- Drives the moving half of a wooden hat form along a screw that turns but stays in place.
- Screw: right-hand square thread, 24 mm over the crests, 20 at the root, pitch 7.5, grooves 4 mm wide; greased steel.
- Datum: the half's flat face, on the screw's axis. The wood behind it is 52 mm deep on the axis, with the grain across it.
- Thrust: 500 N into the wood, 2.9 kN in misuse, with up to 10 N m of torque.
- Closing must end against a 30 mm bronze washer round the screw while the flat faces are still 1 mm apart.
- Opening must end against a 5 mm pin that stands in the screw's groove, out to 14 mm radius, behind this part. The stop must take torque, not thrust.
- 300 a year; no dies.

Cast iron runs well on greased steel, and a sand casting gives flange and barrel in one piece. It is then turned, bored, threaded and blackened.

The oblong flange, 70 x 34 x 5 mm, pushes on about 1,425 mm² of wood: 0.35 MPa, or 2 MPa in misuse. Two 4 mm screws, 28 mm from the axis, only stop it turning and pulling out. The flange stands 1 mm proud of the wood, so it meets the washer first.

The barrel is 29.8 mm across and 37.5 mm long, five pitches. The thread has 0.25 mm of play on the flanks and 0.5 mm at crest and root. A countersunk mouth trims the thread's thin end.

At the far end a quarter of the rim is left as a lug, 5 mm high. The pin approaches by 7.5 mm a turn, so it clears the lug by about 1 mm on one turn and meets its square side, with 4.4 mm of overlap, on the next.

The model, in FreeCAD:

```python
"""Nut."""

import math
import FreeCAD as App
import Part
from FreeCAD import Vector

FLANGE_SCREW = (4, 25)
SCREW_PLAY = 0.5
SEAT_PLAY = 0.2  # metal let into wood
THREAD_D = 24
ROOT_D = 20
PITCH = 7.5
CREST_PLAY = 1
CHAMFER = 0.5
STOP_PIN_D = 5
LUG_H = 5
NUT_D = 30
NUT_L, NUT_MOUTH = 5 * PITCH, 26
FLANGE_L, FLANGE_W, FLANGE_T, FLANGE_HOLE_R = 70, 34, 5, 28
FLANGE_HOLES = [(FLANGE_HOLE_R, 0), (-FLANGE_HOLE_R, 0)]


def thread_groove(inner_d, outer_d, width, start, turns):
    """Right-hand turns of a square groove about Z, which begins at that height."""
    helix = Part.makeLongHelix(PITCH, turns * PITCH, inner_d / 2, 0)
    profile = Part.makePolygon([
        Vector(inner_d / 2, 0, -width / 2),
        Vector(outer_d / 2, 0, -width / 2),
        Vector(outer_d / 2, 0, width / 2),
        Vector(inner_d / 2, 0, width / 2),
        Vector(inner_d / 2, 0, -width / 2),
    ])
    groove = helix.makePipeShell([profile], True, True)
    return groove.translated(Vector(0, 0, start))


def countersink(d, x=0, y=0):
    """A 90 degree countersink of that diameter at z = 0."""
    return Part.makeCone(0, d / 2, d / 2, Vector(x, y, -d / 2))


def flanged_sleeve(barrel_d, length, bore):
    """A barrel under an oblong flange whose face is at z = 0."""
    barrel = Part.makeCylinder((barrel_d - SEAT_PLAY) / 2, length, Vector(0, 0, -length))
    far_edges = [e for e in barrel.Edges if e.BoundBox.ZMax < -length / 2]
    barrel = barrel.makeChamfer(CHAMFER, far_edges)

    r = FLANGE_W / 2
    x = FLANGE_L / 2 - r
    outline = Part.Wire([
        Part.LineSegment(Vector(-x, r, 0), Vector(x, r, 0)).toShape(),
        Part.Arc(Vector(x, r, 0), Vector(x + r, 0, 0), Vector(x, -r, 0)).toShape(),
        Part.LineSegment(Vector(x, -r, 0), Vector(-x, -r, 0)).toShape(),
        Part.Arc(Vector(-x, -r, 0), Vector(-x - r, 0, 0), Vector(-x, r, 0)).toShape(),
    ])
    flange = Part.Face(outline).extrude(Vector(0, 0, -FLANGE_T))

    sleeve = flange.fuse(barrel).removeSplitter()
    sleeve = sleeve.cut(Part.makeCylinder(bore / 2, length, Vector(0, 0, -length)))
    for hx, hy in FLANGE_HOLES:
        screw_r = (FLANGE_SCREW[0] + SCREW_PLAY) / 2
        sleeve = sleeve.cut(Part.makeCylinder(screw_r, FLANGE_T, Vector(hx, hy, -FLANGE_T)))
        sleeve = sleeve.cut(countersink(2 * FLANGE_SCREW[0], hx, hy))
    return sleeve


nut = flanged_sleeve(NUT_D, NUT_L, ROOT_D + CREST_PLAY)
nut = nut.cut(countersink(NUT_MOUTH))  # trims the thread's thin end
turns = math.ceil(NUT_L / PITCH) + 2
nut = nut.cut(
    thread_groove(ROOT_D - 2, THREAD_D + CREST_PLAY, PITCH / 2, (1 - turns) * PITCH, turns)
)

# a quarter of the far end stays as the lug
far_end = Part.makeCylinder(NUT_D, LUG_H, Vector(0, 0, -NUT_L))
lug = Part.makeBox(
    NUT_D, NUT_D, LUG_H, Vector(STOP_PIN_D / 2, STOP_PIN_D / 2 - NUT_D, -NUT_L)
)
nut = nut.cut(far_end.cut(lug))

result = nut
Part.show(result)
```
